A side channel blower's second stage needs a rear casing half, 3,000 a year, that takes air from the first stage and sends it out sideways at up to 0.57 bar. Rearward from its front joint, angles clockwise from the top, seen from there: the cover has a Ø359.96 x 2.7 spigot and blocks the channel round 230°; a Ø330 impeller turns from 0.5 to 42.5 mm, its rim bored Ø239.8 x 4 at the back to run round a sealing lip on this casing; the next casing meets it at 71 mm with a Ø61.98 x 3 nose and a Ø46 air hole at 149 mm radius, 205°; a 62 x 7 seal runs on a Ø40 sleeve; eight M6 screws pass at 188 mm radius, ±25.7, ±77.1, ±128.6 and ±162.9°. The Ø55 outlet faces left, 200 mm from the axis, 35 below and 33 back, with M8 studs 83 mm apart vertically; a cooling cowl of 212 mm inside radius, -82 to 144°, has M4 screws at -64.3 and 141.4°, 7 mm back.

Air arrives at 205° and must leave near 255°, so the sector that closes in on the impeller stands between them at 230° and the air travels the long way round, 310°. The channel is 24 mm deep beside the blades, and the running face leaves 0.3 mm behind them.

I die-cast it in A380. Everything opens along the shaft except the outlet, which needs one slide. The port narrows from 55 to about 52 mm inward so that the slide can draw.

The cooling fins under the cowl are up to 70 mm long. If all were that long, the die would need steel blades only about 6 mm thick at the fin roots. Every other fin therefore stops at 20 mm, and over the remaining depth the steel is about 16 mm thick.

One turned Ø62 bore, 11 mm deep, takes both the seal and the next casing's nose, so a single cut centres the two. The long screw holes are cored from both ends to halve the length of the pins.

The model, in CadQuery:

```python
"""Middle housing. z runs rearward along the shaft from the front joint, x upward, and y to the right as seen from the front."""

from math import atan2, cos, pi, radians, sin, tan
import cadquery as cq

WALL, STOCK, DRAFT, FIN_DRAFT, DEEP_DRAFT = 4, 0.6, 2, 0.8, 0.6
CLEAR = {4: 5, 5: 5.5, 6: 6.6, 8: 9, 10: 11}
PITCH = {4: 0.7, 5: 0.8, 6: 1, 8: 1.25, 10: 1.5}
TAP_DRILL = {4: 3.3, 5: 4.2, 6: 5, 8: 6.8, 10: 8.5}
THREAD = {4: 10, 5: 10, 6: 14, 8: 17, 10: 16}  # depth of blind threads
SHAFT_HEIGHT = 197
FRONT_JOINT = 30
MIDDLE_JOINT = 101
IMPELLER_R, IMPELLER_W, GAP = 165, 42, 0.4
FRONT_GAP, REAR_GAP = 0.5, 0.3  # cold; full pressure and heat take the rotor 0.23 forward
CHANNEL_IN, CHANNEL_OUT, CHANNEL_CORNER = 124, 174, 20
CHANNEL_R = (CHANNEL_IN + CHANNEL_OUT) / 2
HOUSING_DEPTH = 24
ROOM = FRONT_GAP + IMPELLER_W + REAR_GAP
LIP_R = 119.6
LIP_T = 3
LIP_H = 3
WEB_RECESS = 2
PORT_SPREAD, STRIPPER_HALF, TRANSFER_D, TRANSFER_BOSS = 25, 14, 46, 55
STRIPPER_1 = 180
TRANSFER_ANGLE = STRIPPER_1 + PORT_SPREAD
STRIPPER_2 = TRANSFER_ANGLE + PORT_SPREAD
FLANGE_R, FLANGE_T, SPIGOT_R, SPIGOT_H = 186, 6, 180, 3
RIM_PITCH = 360 / 7
RIM_SCREW_R = 188
RIM_BOSS_D = 14
RIM_POST_W = 11
RIM_ANGLES = [side * k * RIM_PITCH for side in (-1, 1) for k in (0.5, 1.5, 2.5, 2.5 + 2 / 3)]  # the lowest two stand aside, 9 over the floor
COOLER_PITCH, COOLER_FINS, COOLER_R = 360 / 112, range(-25, 46), 212
COWL_RIBS, COWL_SCREW_IN = (-20, 44), 7
HUB_BOSS_R = 36
PORT_D, PORT_SCREWS, PAD_D, EAR_D, PAD_THREAD = 55, 83, 67, 18, 14
OUTLET_X = 63
OUTLET_Z = 162
OUTLET_PAD = 200
SEAL_D = 62
SEAL_W = 7


def lean(height, angle=DRAFT):
    return abs(height) * tan(radians(angle))


def around(r, angle, z=0):
    return r * cos(radians(angle)), r * sin(radians(angle)), z


def outline(points):
    """A polygon; a third number at a point is the radius of that corner."""
    sketch = cq.Sketch().polygon([p[:2] for p in [*points, points[0]]])
    for u, v, radius in (p for p in points if len(p) == 3):
        sketch = sketch.vertices(cq.selectors.NearestToPointSelector((u, v, 0))).fillet(radius).reset()
    return sketch


def revolved(points):
    return cq.Workplane("XZ").placeSketch(outline(points)).revolve(360, (0, 0, 0), (0, 1, 0))


def ring(r0, r1, z0, z1, flare=0):
    return revolved([(r0, z0), (r1, z0), (r1 + flare, z1), (r0, z1)])


def boss(d, root, tip, angle=DRAFT):
    """A drafted boss or core pin, d across at its tip."""
    return revolved([(0, root), (d / 2 + lean(tip - root, angle), root), (d / 2, tip), (0, tip)])


def fin(points, thick, angle=FIN_DRAFT):
    """A radial fin with the outline (r, z), thinning toward +z."""
    low, high = min(p[1] for p in points) - 1, max(p[1] for p in points) + 1
    tip = thick / 2 - lean(high - low, angle)
    section = (
        cq.Workplane("YZ")
        .polyline([(-thick / 2, low), (thick / 2, low), (tip, high), (-tip, high)])
        .close()
        .extrude(2 * COOLER_R, both=True)
    )
    return cq.Workplane("XZ").polyline(points).close().extrude(thick, both=True).intersect(section)


def at_angles(shape, angles):
    return cq.Workplane().newObject([shape.rotate((0, 0, 0), (0, 0, 1), a).val() for a in angles])


def placed(shape, planes):
    """Copies of the shape, one on each plane."""
    return cq.Workplane().newObject([shape.val().moved(cq.Location(plane)) for plane in planes])


def tapped(d, places, way, depth=None):
    """Blind threads that start at the places and run along way."""
    depth, r = depth or THREAD[d], TAP_DRILL[d] / 2
    drilled = depth + 2 * PITCH[d]
    hole = revolved([(0, -1), (d / 2, -1), (d / 2, depth), (r, depth), (r, drilled), (0, drilled + lean(r, 20))])
    return placed(hole, [cq.Plane(p, normal=way) for p in places])


def cored(d, places, way, depth):
    """Core pins for holes that are then drilled and tapped."""
    pin = boss(TAP_DRILL[d] - 0.5 - 2 * lean(depth, 1.2), -1, depth, 1.2)
    return placed(pin, [cq.Plane(p, normal=way) for p in places])


def port_screws(plane):
    return [plane.toWorldCoords((side * PORT_SCREWS / 2, 0, 0)).toTuple() for side in (-1, 1)]


def port_neck(plane, length):
    """The tube and the two screw bosses under a port face."""
    bar = cq.Workplane("XY", origin=(0, 0, -length)).rect(PORT_SCREWS, 6).extrude(length + STOCK, taper=DEEP_DRAFT)
    ear = boss(EAR_D - 2, -length, STOCK, DEEP_DRAFT)
    neck = (
        boss(PORT_D + 2 * WALL, -length, STOCK, DEEP_DRAFT)
        .union(bar)
        .union(ear.translate((-PORT_SCREWS / 2, 0, 0)))
        .union(ear.translate((PORT_SCREWS / 2, 0, 0)))
    )
    return placed(neck, [plane])


def rim_screws(z=0):
    return [around(RIM_SCREW_R, a, z) for a in RIM_ANGLES]


def rim_bosses(height):
    """The bosses of the rim screws, each tied to the channel's wall by a rib. All are narrow, long posts, to fit between the cooler's fins."""
    rib = fin([(CHANNEL_R, 1), (RIM_SCREW_R, 1), (RIM_SCREW_R, height - 3), (CHANNEL_R + 3, height - 3)], 3.2, DEEP_DRAFT)
    inner, shoulder, side = CHANNEL_OUT + 3, RIM_SCREW_R - 3, RIM_POST_W / 2
    slope = atan2(side - 1.5, shoulder - inner)
    grow = lean(height + STOCK, DEEP_DRAFT)  # the post is wider by this all round at its foot
    half = [
        (inner - grow, 1.5 + grow * tan(pi / 4 - slope / 2)),
        (shoulder - grow * tan(slope / 2), side + grow, 6 + grow),
        (RIM_SCREW_R + RIM_BOSS_D / 2 + grow, side + grow, 4 + grow),
    ]
    foot = outline(half + [(p[0], -p[1], *p[2:]) for p in reversed(half)])
    post = cq.Workplane("XY", origin=(0, 0, -STOCK)).placeSketch(foot).extrude(height + STOCK, taper=DEEP_DRAFT)
    return at_angles(rib.union(post), RIM_ANGLES)


def channel(floor, grow=0):
    slope, corner = lean(floor + 10, 1.2), CHANNEL_CORNER + grow
    return revolved([(CHANNEL_IN - grow - 1, -10), (CHANNEL_OUT + grow, -10),
                     (CHANNEL_OUT + grow - slope, floor + grow, corner), (CHANNEL_IN - grow - 1 + slope, floor + grow, corner)])


def stripper(floor, angle, inset=0):
    """The sector between outlet and inlet, in which the walls close in on the blades."""
    sector = [(r, side * (lean(r, STRIPPER_HALF) - inset)) for r, side in ((90, -1), (200, -1), (200, 1), (90, 1))]
    facing_down = cq.Plane(origin=(0, 0, floor + 10), xDir=(1, 0, 0), normal=(0, 0, -1))
    return (
        cq.Workplane(facing_down)
        .polyline(sector)
        .close()
        .extrude(floor + 22, taper=4)
        .rotate((0, 0, 0), (0, 0, 1), angle)
    )


def air_room(run, depth, angle):
    """The side channel and the room of the impeller, as cast."""
    web, land, tip = run + WEB_RECESS, run - STOCK, IMPELLER_R + GAP
    impeller_room = revolved([(0, -10), (tip - 0.1, -10), (tip - 0.1 - lean(land + 10, 1), land),
                              (LIP_R - 1, land), (LIP_R - 2, web), (0, web)])
    return channel(run + depth).cut(stripper(run + depth, angle)).union(impeller_room)


def casing_body(run, depth, angle, back):
    """Channel wall, web and flange, still solid, and cored out behind the stripper."""
    web, shroud = run + WEB_RECESS + WALL, IMPELLER_R + GAP + WALL
    flange = revolved([(0, -STOCK), (FLANGE_R, -STOCK), (FLANGE_R - 0.4, FLANGE_T - 0.5),
                       (shroud, FLANGE_T), (shroud - 1, web), (0, web)])
    return (
        channel(back - WALL, WALL)
        .cut(ring(0, FLANGE_R, -11, -STOCK))
        .cut(stripper(run + depth, angle, WALL))
        .union(flange)
    )


def sealing_lip(run):
    root, tip, inside = run + WEB_RECESS + 1, run - LIP_H, LIP_R - LIP_T
    return revolved([(inside - 0.3, root), (LIP_R + 0.7, root), (LIP_R + 0.4, tip), (inside, tip)])


def cooler_fins(height, numbers, thick=3.8):
    """The fins under the cowl, which cool the air in the channel."""
    blade = fin([(CHANNEL_R, -STOCK), (COOLER_R, -STOCK), (COOLER_R - lean(height, DEEP_DRAFT), height), (CHANNEL_R, height)], thick, DEEP_DRAFT)
    return at_angles(blade, [k * COOLER_PITCH for k in numbers])


HOUSING_FACE = [(LIP_R, COOLER_R + 12, -5, 0), (CHANNEL_OUT - 1, SPIGOT_R, -5, SPIGOT_H), (CHANNEL_OUT - 1, SPIGOT_R + 0.5, 0, 1, -0.5),
                (LIP_R, IMPELLER_R + GAP, -5, ROOM)]
MIDDLE_L = MIDDLE_JOINT - FRONT_JOINT
MIDDLE_SEAL = MIDDLE_L - SPIGOT_H - SEAL_W - 1
MIDDLE_HOUSING_CUTS = HOUSING_FACE + [(0, COOLER_R + 2, MIDDLE_L, MIDDLE_L + 5), (0, SEAL_D / 2, MIDDLE_SEAL, MIDDLE_L + 5),
                                      (0, SEAL_D / 2, MIDDLE_L - 1, MIDDLE_L, 0.5)]
OUTLET = cq.Plane(origin=(OUTLET_Z - SHAFT_HEIGHT, -OUTLET_PAD, OUTLET_X - FRONT_JOINT), xDir=(1, 0, 0), normal=(0, -1, 0))


def cowl_threads():
    """Places and way of the thread in each thick fin, at its high end."""
    return [([around(COOLER_R, k * COOLER_PITCH, COWL_SCREW_IN)], around(-1, k * COOLER_PITCH)) for k in COWL_RIBS]


def middle_housing_casting():
    back = MIDDLE_L + STOCK
    transfer = around(CHANNEL_R, TRANSFER_ANGLE)
    lower, upper = port_screws(OUTLET)
    hub_rib = fin([(HUB_BOSS_R - 2, ROOM), (CHANNEL_R, ROOM), (CHANNEL_R - 2, back - 8), (HUB_BOSS_R - 2, back - 8)], 4, 1.5)
    housing = (
        casing_body(ROOM, HOUSING_DEPTH, STRIPPER_2, back)
        .union(cooler_fins(MIDDLE_L - 1, [k for k in COOLER_FINS[1::2] if k not in COWL_RIBS]))
        .union(cooler_fins(MIDDLE_L - 1, COWL_RIBS, 8))
        .union(cooler_fins(20, COOLER_FINS[::2]))  # every other fin is short, to keep the die strong
        .union(rim_bosses(back))
        .union(boss(TRANSFER_BOSS, 3, back - 0.1, 1.5).translate(transfer))
        .union(boss(SEAL_D + 7, ROOM, back, 1))
        .union(at_angles(hub_rib, range(0, 360, 45)))
        .union(port_neck(OUTLET, 60))
        .cut(air_room(ROOM, HOUSING_DEPTH, STRIPPER_2))
        .union(sealing_lip(ROOM))
        .cut(placed(boss(PORT_D - 2.6, 1, -50, 1.5), [OUTLET]))
        .cut(cored(8, [lower], (0, 1, 0), 38))
        .cut(cored(8, [upper], (0, 1, 0), 22))
        .cut(boss(TRANSFER_D, ROOM + 3, back + 1, 1.5).translate(transfer))
        .cut(boss(SEAL_D - 1.6, back, MIDDLE_SEAL + STOCK))
        .cut(boss(SEAL_D - 6, back, ROOM))
    )
    for end in (-STOCK, back):
        pin = boss(CLEAR[6], end, MIDDLE_L / 2, FIN_DRAFT)
        housing = housing.cut(placed(pin, [cq.Plane(p) for p in rim_screws()]))
    return housing


housing = (
    middle_housing_casting()
    .cut(cq.Workplane().newObject([ring(*cut).val() for cut in MIDDLE_HOUSING_CUTS]))
    .cut(cq.Workplane(OUTLET).rect(PORT_SCREWS + EAR_D + 2, PAD_D + 2).extrude(2))
    .cut(tapped(8, port_screws(OUTLET), (0, 1, 0), PAD_THREAD))
)
for thread in cowl_threads():
    housing = housing.cut(tapped(4, *thread))

result = housing
```
